We need the left side frame of a folding chair: front leg, armrest and rear leg. Heights are from the floor. A cross frame with diagonals 412 mm apart pivots on both legs at 285 mm, a brace holds each leg at 487, and a stretcher between the legs is riveted at 95 and 127. All these pins are 6 mm and run fore and aft, as do those of a footrest post in front, at 95, 127 and 235. A back post is riveted to the outside of the rear leg at 440 and 541.

Soft feet with 21.5 mm bores and 3 mm soles go on the ends. The arm should be about 200 mm above a 511 mm seat, with a straight run for a 264 mm pad. It takes 400 N downward. A hard lean pushes the rear leg inward with 1,000 N at 541 and outward with 730 N at 440, held at 487 and 285. It is used outdoors; 20,000 a year.

One bent tube gives both legs and the arm without a joint. I choose 22 × 2 mm 6061-T6 aluminium, bent soft, aged, drilled in a jig and anodised against rain. The feet grip it by 0.5 mm.

The legs are 412 mm apart, like the diagonals, and the arm's axis is at 708 mm. Bends of 60 mm radius leave 292 mm straight for the pad and keep every hole on a straight leg. The ends stop 3 mm above the floor, on the soles.

The hard lean decides the wall. The pivot at 285 mm reacts with about 440 N, which makes 68 N m at the lower back-post hole. That hole lies in the most stressed fibres and cuts the section modulus from 577 to 350 mm³, so the stress is about 195 MPa against a yield of 240. The arm is easier: 400 N at mid-span gives 41 N m, or 71 MPa. Holes are 6.2 mm for the 6 mm pins.

CAD program (OpenSCAD, mm):

```openscad
// Left hoop.

$fn = 96;

TUBE_D = 22;
BEND_R = 60;
TUBE_WALL = 2;
TUBE_R = TUBE_D / 2;
HOLE_D = 6.2;
DEPTH = 412;
ARM_Z = 708;
PIVOT_Z = 285;
LINK_Z = 487;
STRETCHER_RIVETS = [95, 127];
BACK_RIVETS = [440, 541];
FOOT_SOLE = 3;
BAR_Z = 235;
LEG_HOLES = concat(STRETCHER_RIVETS, [PIVOT_Z, LINK_Z]);
LEFT_HOOP_HOLES = [concat(LEG_HOLES, [BAR_Z]), LEG_HOLES];
ALONG_X = [0, 90, 0];
ALONG_Y = [90, 0, 0];

eps = 0.01;

// What the drill takes out of an upright tube.
module drills(holes, direction, y = 0) {
    for (z = holes)
        translate([0, y, z])
            rotate(direction)
                cylinder(d = HOLE_D, h = 2 * TUBE_D, center = true);
}

width = DEPTH;
ends = FOOT_SOLE;
bow = ARM_Z;
holes = LEFT_HOOP_HOLES;
side_holes = BACK_RIVETS;

// A quarter bend in the YZ plane, starting at the given angle from +y.
module bend(r, start) {
    rotate([90, 0, 90])
        rotate(start)
            rotate_extrude(angle = 90, $fn = 192)
                translate([BEND_R, 0])
                    circle(r, $fn = 96);
}

// A solid round bar along the hoop's path, with its feet at z = bottom.
module path(r, bottom) {
    for (y = [0, width])
        translate([0, y, bottom])
            cylinder(r = r, h = bow - BEND_R - bottom + eps);

    translate([0, BEND_R, bow - BEND_R])
        bend(r, 90);
    translate([0, width - BEND_R, bow - BEND_R])
        bend(r, 0);

    translate([0, BEND_R - eps, bow])
        rotate([-90, 0, 0])
            cylinder(r = r, h = width - 2 * BEND_R + 2 * eps);
}

module tube() {
    difference() {
        path(TUBE_R, ends);
        path(TUBE_R - TUBE_WALL, ends - eps);
        drills(holes[0], ALONG_Y);
        drills(holes[1], ALONG_Y, width);
        drills(side_holes, ALONG_X, width);
    }
}

tube();
```
